Closes the gearbox of a powered hand and carries the motor's tube.

- Datum: the screw shaft's axis, on the joint face. Layshaft at (10, 0), motor pinion at (20, 0), in mm.
- The housing's joint face has straight edges at x = −10, y = −11.5 and y = 18, and is rounded to 18 mm radius about the pinion's axis.
- Layshaft and pinion run in flanged bushes: 3 mm bore, 6 mm body, 4 mm long overall, flange 9 × 1.5. The flanges end flush with the joint face.
- The screw shaft has a thrust bearing 3 × 8 × 3.5 at the joint face, pushing outward with up to 400 N. Beyond it comes a ball bearing 3 × 7 × 3.
- Motor tube: 20.05 mm bore, centred on the pinion's axis. Its 36 mm flange is cut flat 14 mm from that axis, toward the screw.
- A coupling, 11 mm in diameter, turns on the pinion's axis. It begins 4.2 mm outside the joint face.
- M2.5 screws into the housing at (35, 0), (14.9, ±14.1) and (2, 14).
- 2.5 mm dowels at (−6.8, −8.3) and (28.6, 12.3).
- 400 a year.

Three shafts and a motor must stay in line, so all their seats on this side are cut in one block of 6061-T6, milled from both sides.

The plate is 4 mm thick, the length of the bushes. Their 6 mm holes go right through, and a 9.5 mm wide recess, 1.5 mm deep, takes both flanges.

On the outside a ring stands 3.5 mm high, 20 mm outside and 12 mm inside. It centres the motor's tube and leaves room for the coupling.

The screw's two bearings don't fit in 4 mm, so an 11 mm boss adds 3.5 mm there. It ends 0.5 mm short of the flat on the tube's flange. Between the two bearing seats a lip 0.8 mm thick remains. Sheared at 7 mm diameter by 400 N, it sees 400 / (π × 7 × 0.8) = 23 MPa.

The dowel holes are 2.52 mm, so that the cover lifts off while the dowels stay in the housing.

CAD program (CadQuery, mm):

```python
"""Gear cover. z is 0 at the joint face and points outward. The screw shaft's axis is at (-12, 0); Y and Z in the names below are x and y here."""

import math
import cadquery as cq

PRESS = 0.02
CLEARANCE = {2: 2.4, 2.5: 2.9, 3: 3.4, 4: 4.5}
SCREW = 2.5
DOWEL = 2.5
LEAD_IN = 0.3
DOWEL_SLIP = DOWEL + PRESS
REAR_GRIP = 0.008
SCREW_Y, GEAR_CENTRES = -12, 10
LAY_Y, MOTOR_Y = SCREW_Y + GEAR_CENTRES, SCREW_Y + 2 * GEAR_CENTRES
MOTOR_D = 20
FLANGE_D = 36
FLANGE_R = 15
FLANGE_ANGLES = (0, 110, 250)
COVER_T = 4
PILOT_BORE = 12
REAR_BOSS_D = 11
BOSS_H = 3.5
FLANGE_RECESS = 9.5
FRAME_INSIDE = 20
RADIAL_Y = SCREW_Y - FRAME_INSIDE / 2
CASE_Z0, CASE_Z1 = -11.5, 18
CASE_SCREW, CASE_DOWELS = (-10, 14), [(-18.8, -8.3), (16.6, 12.3)]
GEAR_BUSH, GEAR_BUSH_FLANGE = (3, 6, 4), (9, 1.5)  # sintered
REAR_BEARING = (3, 7, 3)
REAR_THRUST = (3, 8, 3.5)
THRUST_PLAY = 0.1
REAR_LIP = 5.5


def polar(radius, angle, centre=(0, 0)):
    return centre[0] + radius * math.cos(math.radians(angle)), centre[1] + radius * math.sin(math.radians(angle))


def heading(a, b):
    return math.degrees(math.atan2(b[1] - a[1], b[0] - a[0]))


FLANGE_SCREWS = [polar(FLANGE_R, a, (MOTOR_Y, 0)) for a in FLANGE_ANGLES]


def round_outline(circles):
    """An outline that runs anticlockwise round circles (x, y, r), tangent to each; a negative r is an inside corner."""
    sides = [heading(a, b) - math.degrees(math.acos((a[2] - b[2]) / math.dist(a[:2], b[:2]))) for a, b in zip(circles, circles[1:] + circles[:1])]
    outline = cq.Workplane("XY").moveTo(*polar(circles[0][2], sides[-1], circles[0]))
    for k, (c, after) in enumerate(zip(circles, circles[1:] + circles[:1])):
        sweep = (sides[k] - sides[k - 1]) % 360 - 360 * (c[2] < 0)
        outline = outline.threePointArc(polar(c[2], sides[k - 1] + sweep / 2, c), polar(c[2], sides[k], c))
        outline = outline.lineTo(*polar(after[2], sides[k], after))
    return outline.close()


def lead_in(places, d, z=0, inward=1):
    """Cones that chamfer the mouths of holes; inward is the way into the hole along z."""
    cone = cq.Solid.makeCone(d / 2 + LEAD_IN, d / 2 - LEAD_IN, 2 * LEAD_IN, cq.Vector(0, 0, 0), cq.Vector(0, 0, inward))
    return cq.Workplane("XY", origin=(0, 0, z)).pushPoints(places).eachpoint(lambda place: cone.moved(place))


REAR_SHOULDER = 0.1
REAR_THRUST_SEAT = REAR_SHOULDER + REAR_THRUST[2] + THRUST_PLAY
SCREW_AXIS = (SCREW_Y, 0)
BUSH_AXES = [(MOTOR_Y, 0), (LAY_Y, 0)]
CASE_FACE = [(RADIAL_Y + 1, CASE_Z0 + 1, 1), (-9, CASE_Z0 - 4, -4), (MOTOR_Y, 0, FLANGE_D / 2), (RADIAL_Y + 1, CASE_Z1 - 1, 1)]

top = COVER_T + BOSS_H
motor_boss = cq.Workplane("XY", origin=(MOTOR_Y, 0, COVER_T)).circle(MOTOR_D / 2).circle(PILOT_BORE / 2).extrude(BOSS_H)
rear_boss = cq.Workplane("XY", origin=(SCREW_Y, 0, COVER_T)).circle(REAR_BOSS_D / 2).extrude(BOSS_H)
thrust_seat = cq.Workplane("XY", origin=(SCREW_Y, 0, 0)).circle((REAR_THRUST[1] + THRUST_PLAY) / 2).extrude(REAR_THRUST_SEAT)
groove = (
    cq.Workplane("XY", origin=((MOTOR_Y + LAY_Y) / 2, 0, 0))
    .slot2D(GEAR_CENTRES + FLANGE_RECESS, FLANGE_RECESS)
    .extrude(GEAR_BUSH_FLANGE[1])
)

cover = (
    round_outline(CASE_FACE)
    .extrude(COVER_T)
    .union(motor_boss)
    .union(rear_boss)
    .copyWorkplane(cq.Workplane("XY", origin=(0, 0, top)))
    .pushPoints([SCREW_AXIS])
    .cboreHole(REAR_LIP, REAR_BEARING[1] - REAR_GRIP, REAR_BEARING[2])
    .cut(thrust_seat)
    .cut(groove)
    .pushPoints(BUSH_AXES)
    .hole(GEAR_BUSH[1])
    .pushPoints([*FLANGE_SCREWS, CASE_SCREW])
    .hole(CLEARANCE[SCREW])
    .pushPoints(CASE_DOWELS)
    .hole(DOWEL_SLIP)
    .cut(lead_in([SCREW_AXIS], REAR_BEARING[1], top, -1))
    .cut(lead_in([SCREW_AXIS], REAR_THRUST[1] + THRUST_PLAY))
    .cut(lead_in(BUSH_AXES, GEAR_BUSH[1], GEAR_BUSH_FLANGE[1]))
    .cut(lead_in(CASE_DOWELS, DOWEL))
)

result = cover
```
